Top half of an indoor quadcopter's body and four ring guards. Datum: x across, y aft from the middle, z up from the floor, in mm.
- Rotor axes (±37.5, −27.5) and (±36.5, 27.5); propellers 44. The frame's rings, 47 inside and 61 outside, meet it at z = 26.5.
- Ten 1.4 x 5 screws come from below, heads at z = 23.5 under the 0.9 floor of cups in the frame, 3.06 wide at the floor: (±37.5, −53.5), (±63.5, −27.5), (±37, 0), (±62.5, 27.5), (±36.5, 53.5).
- Four grilles snap in by hand: rim 49.5, underside z = 28.2, flat 23.8 from the axis toward the body; 3 wide clips at 30, 150, 210 and 330° from outboard, 0.55 proud at z = 28.75.
- A finger must work a switch: plunger top (0, −7.6, 28.8), stroke 0.25.
- A nose takes over ahead of y = −46.3, and above z = 41 ahead of a bowed seam, at y = −25.6 in the middle and −29.6 at x = ±12.
- Contents reach z = 40; lights in the rings shine through; warm air leaves into the front rings.
- 50 N hand at y = 9.
- 200,000 a year.

The switch decides the material. A separate button would be one more piece, so I cut a tongue into the back and mould the shell in PP, which bears repeated bending. An 8.1 mm pad hangs on a 5 mm neck, and a cross-shaped post ends 0.4 mm above the plunger.

The wall is 0.8 mm, thin enough for the lights to show. The lower edge lies flat at z = 26.5, so the mould parts there.

Each ring has a rebate of 24.9 mm radius with a flat that clocks the grille. Four windows in its wall end under a lip at z = 29.25, which catches the clips; they open downward, so no slide is needed. An 8.6 mm notch in each front ring lets the air out.

The ten screw bosses have 1.1 mm pilot holes and are tied by ribs to the rings' inner walls. Beads stiffen the front edges of the cheeks and the tail's corners.

The model, in build123d:

```python
"""Upper shell."""

from functools import cache
from math import atan2, degrees, hypot, radians, tan
from build123d import *

UP = (Align.CENTER, Align.CENTER, Align.MIN)
DOWN = (Align.CENTER, Align.CENTER, Align.MAX)
SIDES = (1, -1)
FRONT_X, REAR_X, ROTOR_Y = 37.5, 36.5, 27.5
ROTORS = {  # centre, hand (1 turns anticlockwise from above), blade angle at rest
    "front left": ((FRONT_X, -ROTOR_Y), -1, 54),
    "rear left": ((REAR_X, ROTOR_Y), 1, 120),
    "rear right": ((-REAR_X, ROTOR_Y), -1, 54),
    "front right": ((-FRONT_X, -ROTOR_Y), 1, 120),
}
CENTRES = [centre for centre, _, _ in ROTORS.values()]
WALL, SHELL_WALL, DRAFT, RIB_DRAFT = 0.9, 0.8, 1.0, 0.7
SLOPE = tan(radians(DRAFT))
BORE_R, RING_R, NOTCH_R = 23.5, 30.5, 2.0
RING_BOTTOM, SPLIT, RING_TOP = 22.0, 26.5, 30.0
RING_TOP_EDGE, RING_LEAN = 3.4, 4
RING_KNEE, RING_KNEE_R, RING_UNDER_LEAN, RING_BOTTOM_EDGE = 1.3, 3.5, 34, 1.2
GROOVE_R, GROOVE_W, GROOVE_DEPTH = 24.9, 0.5, 0.2
REBATE_Z = 28.2
REBATE_FLAT = 23.95
CLIP_ANGLES = (30, 150, 210, 330)
CLIP_W = 3.0
LIP_Z = 29.25
OUTLET_ANGLE, OUTLET_W = 227, 8.6
SPINE = [
    (-54, 46.4, 9.8, 45.3, 17.8, 0),
    (-45, 46.8, 10.0, 45.6, 17.5, 0),
    (-36, 47.2, 10.1, 45.9, 17.0, 0),
    (-27, 47.5, 10.2, 45.9, 14.8, 0),
    (-18, 47.0, 10.2, 44.7, 13.3, 1),
    (-9, 45.9, 10.1, 43.1, 13.3, 8),
    (0, 44.7, 10.1, 42.0, 13.2, 13),
    (9, 43.3, 9.9, 40.7, 13.0, 7.5),
    (18, 41.7, 9.6, 39.2, 12.7, 1),
    (27, 39.8, 9.2, 37.3, 12.3, 0),
    (36, 37.7, 8.7, 35.3, 11.7, 0),
    (45, 35.4, 8.2, 33.3, 10.8, 0),
    (54, 32.9, 7.7, 31.2, 9.2, 0),
]
CHEEK_X, CHEEK_YAW, CHEEK_LEAN, CHEEK_END = 13.8, 0.03, 0.13, -24.5
BELLY = [
    (-54, 13.0, 22.6, 7.5, 2.4, 0.55),
    (-48.5, 13.15, 20.7, 8.4, 4.9, 0.55),
    (-37, 13.5, 17.6, 9.6, 7.0, 0.3),
    (-30.5, 13.7, 12.3, 10.0, 7.0, 0.3),
    (-19.5, 13.6, 3.4, 9.8, 6.0, 0.5),
    (-13, 13.5, 2.6, 9.4, 3.7, 1),
    (27.5, 12.8, 2.6, 8.7, 3.7, 1),
    (54, 11.7, 2.6, 7.6, 3.7, 1),
]
BELLY_LEAN = 0.02
FRONT = [(14, -42.6, 8.2, 1.0), (21, -47.6, 8.8, 1.0), (28, -50.6, 9.5, 1.0), (35, -51.7, 9.9, 1.4), (42, -51.5, 9.9, 2.0), (49, -50.4, 9.7, 2.5)]
FRONT_BULGE = 0.7
TAIL_TOP = [(24, 50.0), (31, 49.5), (38, 47.9), (45, 45.0)]
TAIL_BOTTOM = [(0, 42.5), (7, 46.6), (14, 48.4), (21, 49.4), (28, 50.0)]
TAIL_HALF, TAIL_ROUND = 14.5, 4.0
SCOOP_Y, SCOOP_R, SCOOP_Z, SCOOP_LEAN = -36.0, 13.4, 12.2, 12
SEAM_GAP = 0.3
FIT = 0.1
CHEEK_FRONT, CHEEK_TOP, CHIN_BACK = -46.3, 41.0, -37.0
SHELL_BEADS = [(12.1, CHEEK_FRONT, 1.6, 2.2), (11.0, 46.2, 1.2, 5.0)]  # x, y, width, length
SEAM_MIDDLE, SEAM_SIDE, SEAM_HALF = -25.6, -29.6, 12.0
BUTTON_Y, BUTTON_D, BUTTON_SLOT, BUTTON_NECK, BUTTON_ROOT = -6.0, 8.6, 0.5, 5.0, 1.5
ICON_D, ICON_LINE, ICON_DEPTH = 5.2, 0.4, 0.15
POST_Y, POST_W, POST_T, POST_GAP = -8.1, 3.0, 0.75, 0.4  # the gap outlasts the stack of switch, board and mouldings
SCREW_L = 5.0
PILOT_D = 1.1
BOSS_D = 3.0
LEAD_IN = 0.3
SCREW_R = 26.0
SHELL_SEAT_Z = 23.5
SHELL_SCREWS = [(s * x, y) for s in SIDES for x, y in (
    (FRONT_X, -ROTOR_Y - SCREW_R), (FRONT_X + SCREW_R, -ROTOR_Y), ((FRONT_X + REAR_X) / 2, 0), (REAR_X + SCREW_R, ROTOR_Y), (REAR_X, ROTOR_Y + SCREW_R))]
BAY_FRONT, BAY_SLANT, BAY_TOP, KEEL = -13.4, 1.7, 14.5, BELLY[-1][2]
PACK_GAP = 0.15
LOCK_Y = -15.6
LOCK_TAB_D = 5.4
LOCK_TAB_TOP = 7.7
BOARD_Z = 21.0
BOARD_T = 0.8
BOARD_TOP = BOARD_Z + BOARD_T
SWITCH_H = 7.0


def across(y):
    """Sketch plane across the craft at y, with x to the side and z up."""
    return Plane.XZ.offset(-y)


def level(z):
    return Plane.XY.offset(z)


@cache
def guards(way, inset=0.0):
    """The upper (way 1) or lower (way -1) half of the four rings as full discs, with the webs between them."""
    height = (RING_TOP - SPLIT if way > 0 else SPLIT - RING_BOTTOM) - inset
    with BuildPart() as body:
        with BuildSketch(level(SPLIT)) as plan:
            with Locations(*CENTRES[:2]):
                Circle(RING_R - inset)
            fillet(plan.vertices().filter_by_position(Axis.Y, -1, 1), NOTCH_R + inset)
        if way > 0:
            extrude(amount=height, taper=RING_LEAN)
            fillet(body.edges().group_by(Axis.Z)[-1], RING_TOP_EDGE - inset)
        else:
            knee = RING_KNEE - inset / 3
            extrude(amount=-knee, taper=RING_LEAN)
            extrude(body.faces().sort_by(Axis.Z)[0], amount=height - knee, taper=RING_UNDER_LEAN)
            fillet(body.edges().filter_by_position(Axis.Z, SPLIT - knee - 0.01, SPLIT - knee + 0.01), RING_KNEE_R - inset)
            fillet(body.edges().group_by(Axis.Z)[0], RING_BOTTOM_EDGE - inset)
        mirror(about=Plane.YZ)
        with Locations((0, 0, SPLIT)):
            Box(2 * (REAR_X - 5), ROTOR_Y, height, align=UP if way > 0 else DOWN)
    return body.part


@cache
def front_limit(inset=0.0, face=0.0):
    """All that lies behind the nose's bowed face and its corner facets."""
    with BuildPart() as body:
        for z, y, half, facet in FRONT:
            y += inset * (1.15 if z < SPLIT else 1) + face
            side, corner = 20, y + FRONT_BULGE
            half += face / facet - inset * (hypot(1, facet) - 1) / facet
            with BuildSketch(level(z)):
                with BuildLine():
                    ThreePointArc((-half, corner), (0, y), (half, corner))
                    back = corner + (side - half) * facet
                    Polyline((half, corner), (side, back), (side, 0), (-side, 0), (-side, back), (-half, corner))
                make_face()
        loft()
    return body.part


@cache
def tail_end(way, inset=0.0):
    """All that lies behind the rounded tail, above (way 1) or below (way -1) the split."""
    with BuildPart() as body:
        for z, y in TAIL_TOP if way > 0 else TAIL_BOTTOM:
            y -= inset * 1.1
            with BuildSketch(level(z)):
                with BuildLine():
                    Bezier((-TAIL_HALF, y - TAIL_ROUND), (-0.7 * TAIL_HALF, y + TAIL_ROUND / 3), (0.7 * TAIL_HALF, y + TAIL_ROUND / 3), (TAIL_HALF, y - TAIL_ROUND))
                    Polyline((TAIL_HALF, y - TAIL_ROUND), (TAIL_HALF, 60), (-TAIL_HALF, 60), (-TAIL_HALF, y - TAIL_ROUND))
                make_face()
        loft()
    return body.part


@cache
def spine(inset=0.0):
    """The body above the split: crowned back, flanks that flare into the webs, flat cheeks and rounded tail."""
    with BuildPart() as body:
        for y, crown, half, high, waist, flare in SPINE:
            lean = (waist - half) / (high - RING_TOP)
            drop = 0.9 * inset
            crease = (half + lean * drop - inset * hypot(1, lean), high - drop)
            flank = lambda z: crease[0] + lean * (crease[1] - z)
            foot_z = RING_TOP - 0.4 - inset
            foot = (flank(foot_z) + flare, foot_z)
            base = foot[0] + 0.3 * lean * (foot_z - SPLIT)
            upper, lower = (foot_z + share * (crease[1] - foot_z) for share in (0.33, 0.11))
            with BuildSketch(across(y)):
                with BuildLine():
                    ThreePointArc((-crease[0], crease[1]), (0, crown - inset), crease)
                    for s in SIDES:
                        knees = [crease, (flank(upper), upper), (flank(lower) + 0.1 * flare, lower), foot]
                        Bezier(*[(s * x, z) for x, z in knees])
                        Line((s * foot[0], foot_z), (s * base, SPLIT))
                    Line((-base, SPLIT), (base, SPLIT))
                make_face()
        loft()
        for s in SIDES:
            cheek = Plane((s * (CHEEK_X - inset), -ROTOR_Y, SPLIT), z_dir=(s, -CHEEK_YAW, CHEEK_LEAN), x_dir=(s * CHEEK_YAW, 1, 0))
            with BuildSketch(cheek):
                with Locations((CHEEK_END + ROTOR_Y, 0)):
                    Rectangle(40, 60, align=(Align.MAX, Align.CENTER))
            extrude(amount=6.2, taper=-65, mode=Mode.SUBTRACT)
        add(tail_end(1, inset), mode=Mode.SUBTRACT)
    return body.part


@cache
def belly(inset=0.0):
    """The body below the split: chin, ramp with the camera's scoop, and the cell's trough."""
    with BuildPart() as body:
        for k, (y, half, keel, flat, corner, full) in enumerate(BELLY):
            near = BELLY[max(k - 1, 0):k + 2]
            steep = max(hypot(1, (b[2] - a[2]) / (b[0] - a[0])) for a, b in zip(near, near[1:]))
            low = (flat - 0.3 * inset * (1 - full), keel + inset * steep)
            shoulder_z = keel + corner + inset * (steep - full)
            shoulder = (half - inset - BELLY_LEAN * (SPLIT - shoulder_z), shoulder_z)
            pull = 0.5 + full / 2
            knee = (low[0] + pull * (shoulder[0] - low[0]), shoulder_z + pull * (low[1] - shoulder_z))
            with BuildSketch(across(y)):
                with BuildLine():
                    for s in SIDES:
                        Line((s * (half - inset), SPLIT), (s * shoulder[0], shoulder_z))
                        Bezier(*[(s * x, z) for x, z in (shoulder, knee, low)])
                    Line((-low[0], low[1]), low)
                    Line((inset - half, SPLIT), (half - inset, SPLIT))
                make_face()
        loft(ruled=True)
        add(tail_end(-1, inset), mode=Mode.SUBTRACT)
        with Locations((0, SCOOP_Y, 0)):
            Cone(SCOOP_R + inset + SCOOP_Z * tan(radians(SCOOP_LEAN)), SCOOP_R + inset * (1 - tan(radians(SCOOP_LEAN))), SCOOP_Z + inset, align=UP, mode=Mode.SUBTRACT)
    return body.part


@cache
def fuselage(way, inset=0.0, face=0.0):
    """Spine (way 1) or belly (way -1), cut to the nose's face."""
    with BuildPart() as body:
        add(spine(inset) if way > 0 else belly(inset))
        with BuildPart(mode=Mode.SUBTRACT):
            with Locations((0, -60, FRONT[0][0] + 0.5)):
                Box(39, 25, 34, align=(Align.CENTER, Align.MIN, Align.MIN))
            add(front_limit(inset, face), mode=Mode.SUBTRACT)
    return body.part


def rebate_outline(grow=0.0):
    """Plan of a grille's seat: round, with a flat toward the body."""
    with BuildSketch() as outline:
        Circle(GROOVE_R + grow)
        with Locations((-REBATE_FLAT - grow, 0)):
            Rectangle(5, 2 * GROOVE_R, align=(Align.MAX, Align.CENTER), mode=Mode.SUBTRACT)
    return outline.sketch


@cache
def rebate(grow=0.0):
    with BuildPart() as body:
        with BuildSketch(level(REBATE_Z - grow)):
            add(rebate_outline(grow))
        extrude(amount=8, taper=-DRAFT)
    return body.part


@cache
def clip_windows(grow=0.0):
    """The four openings in a rebate's wall; the ring's top overhangs them and holds the grille's clips."""
    with BuildPart() as body:
        with BuildSketch(level(LIP_Z + grow)):
            for angle in CLIP_ANGLES:
                with PolarLocations(GROOVE_R - FIT, 1, start_angle=angle):
                    Rectangle(WALL + 0.5 + grow, CLIP_W + 0.6, align=(Align.MIN, Align.CENTER))
        extrude(amount=SPLIT + 0.3 - LIP_Z)
    return body.part


@cache
def air_outlets(grow=0.0):
    """A notch under the grille's rim in the inner wall of each front ring."""
    with BuildPart() as body:
        with BuildSketch(level(SPLIT - 1)):
            for s in SIDES:
                with Locations(Location((s * FRONT_X, -ROTOR_Y), 90 + s * (OUTLET_ANGLE - 90)) * Pos(GROOVE_R, 0)):
                    Rectangle(4.4, OUTLET_W + 2 * grow)
        extrude(amount=REBATE_Z + FIT + grow - SPLIT + 1, taper=DRAFT)
    return body.part


def rotor_places():
    """At each rotor's axis on the floor, with x pointing outboard."""
    return [Location((x, y, 0), 0 if x > 0 else 180) for x, y in CENTRES]


def taper(d, height):
    """Radii at the narrow and the wide end of a drafted pin or boss."""
    return d / 2, d / 2 + height * SLOPE


def pilot(depth):
    """Radii at the mouth and the end, and the depth, of a drafted pilot hole."""
    draft = depth / 2 * tan(radians(RIB_DRAFT))
    return PILOT_D / 2 + draft, PILOT_D / 2 - draft, depth


@cache
def bore_post(r):
    """The air way of a ring at radius r: widest at the split, so that each half leaves its mould."""
    with BuildPart() as body:
        with BuildSketch(Plane.XZ):
            Polygon((0, RING_BOTTOM - 1), (r - SLOPE, RING_BOTTOM - 1), (r + 4.5 * SLOPE, SPLIT), (r - 2 * SLOPE, RING_TOP + 3), (0, RING_TOP + 3), align=None)
        revolve(axis=Axis.Z)
    return body.part


@cache
def room(way, wall=WALL):
    """The hollow of the upper shell (way 1) or the lower frame (way -1): ring channels, webs and body in one."""
    with BuildPart() as body:
        add(guards(way, wall))
        with Locations(*[Location((x, y, SPLIT - way), 90) for x, y in CENTRES]):
            Cone(BORE_R + wall + 6 * SLOPE, BORE_R + wall + 12 * SLOPE, 6, align=UP, rotation=(90 - 90 * way, 0, 0), mode=Mode.SUBTRACT)
        add(fuselage(way, wall))
        if way < 0:
            add(bay(wall), mode=Mode.SUBTRACT)
        else:
            with Locations(*rotor_places()):
                add(rebate(wall), mode=Mode.SUBTRACT)
            with BuildSketch(level(SPLIT)):  # beads stiffen the cheeks' front edges and the tail's corners
                for x, y, width, length in SHELL_BEADS:
                    with Locations(*[(s * x, y) for s in SIDES]):
                        Rectangle(*[size + 2 * (wall - SHELL_WALL) for size in (width, length)])
            extrude(amount=CHEEK_TOP - SPLIT, taper=-DRAFT, mode=Mode.SUBTRACT)
    return body.part


@cache
def nose_zone(gap=0.0, seam=0.0):
    """The part of the body that belongs to the nose: face, corners, brow and chin."""
    with BuildPart() as body:
        with BuildSketch(Plane.YZ):
            front = CHEEK_FRONT + gap
            Polygon((-60, 10), (CHIN_BACK + gap, 10), (CHIN_BACK + gap, RING_BOTTOM + 0.7 * gap), (front, RING_BOTTOM - 0.4 * gap), (front, CHEEK_TOP - gap), (-20, CHEEK_TOP - gap + 0.3), (-20, 55), (-60, 55), align=None)
        extrude(amount=14, both=True)
        with BuildSketch(level(RING_TOP)):
            with BuildLine():
                arc = ThreePointArc((-SEAM_HALF, SEAM_SIDE + seam), (0, SEAM_MIDDLE + seam), (SEAM_HALF, SEAM_SIDE + seam))
                Polyline(arc @ 1, (15, SEAM_SIDE + seam), (15, -15), (-15, -15), (-15, SEAM_SIDE + seam), arc @ 0)
            make_face()
        extrude(amount=30, dir=(0, 0, 1), mode=Mode.SUBTRACT)
    return body.part


@cache
def bay(grow=0.0):
    """The battery module's bay, open toward the tail, with the recess for its screw tab."""
    slant = BAY_SLANT / (BAY_TOP - KEEL)
    top = BAY_TOP + grow
    with BuildPart() as body:
        with BuildSketch(Plane.YZ):
            front = lambda z: BAY_FRONT - grow + slant * (z - KEEL)
            Polygon((front(-1), -1), (60, -1), (60, top), (front(top), top), align=None)
        extrude(amount=16, both=True)
        with BuildSketch(level(-1)):
            with Locations((0, LOCK_Y + 2)):
                SlotCenterToCenter(4, LOCK_TAB_D + 2 * (grow + PACK_GAP) + 0.2, rotation=90)
        extrude(amount=LOCK_TAB_TOP + 1 + max(grow, 0), taper=DRAFT)
    return body.part


@cache
def make_upper_shell():
    with BuildPart() as ring_tops:
        add(guards(1))
        with Locations(*[(x, y, RING_TOP + GROOVE_W / 2 - GROOVE_DEPTH) for x, y in CENTRES]):
            Torus(GROOVE_R, GROOVE_W / 2, mode=Mode.SUBTRACT)
    with BuildPart() as icon:  # sunk ring and bar on the button
        with BuildSketch(level(CHEEK_TOP)):
            with Locations((0, BUTTON_Y)):
                Circle(ICON_D / 2)
                Circle(ICON_D / 2 - ICON_LINE, mode=Mode.SUBTRACT)
            with Locations((0, BUTTON_Y - ICON_D / 4)):
                Rectangle(ICON_D / 2, ICON_D / 2, mode=Mode.SUBTRACT)
                Rectangle(ICON_LINE, ICON_D / 2 + ICON_LINE)
        extrude(amount=8)
        add(spine(ICON_DEPTH), mode=Mode.SUBTRACT)
    with BuildPart() as post:  # presses the switch
        with BuildSketch(level(BOARD_TOP + SWITCH_H + POST_GAP)):
            with Locations((0, POST_Y)):
                Rectangle(POST_W, POST_T)
                Rectangle(POST_T, POST_W)
        extrude(amount=18, taper=-0.55)
        add(spine(WALL / 2), mode=Mode.INTERSECT)
    with BuildPart() as shell:
        add(ring_tops.part)
        add(fuselage(1))
        add(room(1, SHELL_WALL), mode=Mode.SUBTRACT)
        add(nose_zone(0, SEAM_GAP / 2), mode=Mode.SUBTRACT)
        with Locations(*[Location(c, 90) for c in CENTRES]):
            add(bore_post(BORE_R), mode=Mode.SUBTRACT)
        # Button: a round pad on a tongue
        with BuildSketch(level(CHEEK_TOP)):
            for grow, mode in ((BUTTON_SLOT, Mode.ADD), (0, Mode.SUBTRACT)):
                with Locations((0, BUTTON_Y)):
                    Circle(BUTTON_D / 2 + grow - BUTTON_SLOT / 2, mode=mode)
                    Rectangle(BUTTON_NECK + 2 * grow, BUTTON_ROOT - BUTTON_Y, align=(Align.CENTER, Align.MIN), mode=mode)
        extrude(amount=8, mode=Mode.SUBTRACT)
        add(icon.part, mode=Mode.SUBTRACT)
        add(post.part)
        # Screw bosses, each tied to its ring's inner wall; they enter the frame's cups
        foot = SHELL_SEAT_Z + WALL
        with BuildSketch(level(SPLIT + 0.2)):
            for x, y in SHELL_SCREWS:
                for cx, cy in CENTRES:
                    if hypot(x - cx, y - cy) < RING_R:
                        with Locations(Location((cx, cy), degrees(atan2(y - cy, x - cx))) * Pos(BORE_R + WALL / 2, 0)):
                            Rectangle(hypot(x - cx, y - cy) - BORE_R - WALL / 2, BOSS_D - 0.8, align=(Align.MIN, Align.CENTER))
        extrude(amount=RING_TOP - WALL / 2 - SPLIT - 0.2, taper=-RIB_DRAFT)
        with Locations(*[(x, y, foot) for x, y in SHELL_SCREWS]):
            Cone(*taper(BOSS_D - 0.15, 4), RING_TOP - WALL / 2 - foot, align=UP)
            Cone(*pilot(SCREW_L - WALL + 0.6), align=UP, mode=Mode.SUBTRACT)
            Cone(PILOT_D / 2 + LEAD_IN, PILOT_D / 2, LEAD_IN, align=UP, mode=Mode.SUBTRACT)
        # Seats for the grilles, and the cooling air's way out
        with Locations(*rotor_places()):
            add(rebate(), mode=Mode.SUBTRACT)
            add(clip_windows(), mode=Mode.SUBTRACT)
        add(air_outlets(), mode=Mode.SUBTRACT)
    return shell.part


result = make_upper_shell()
```
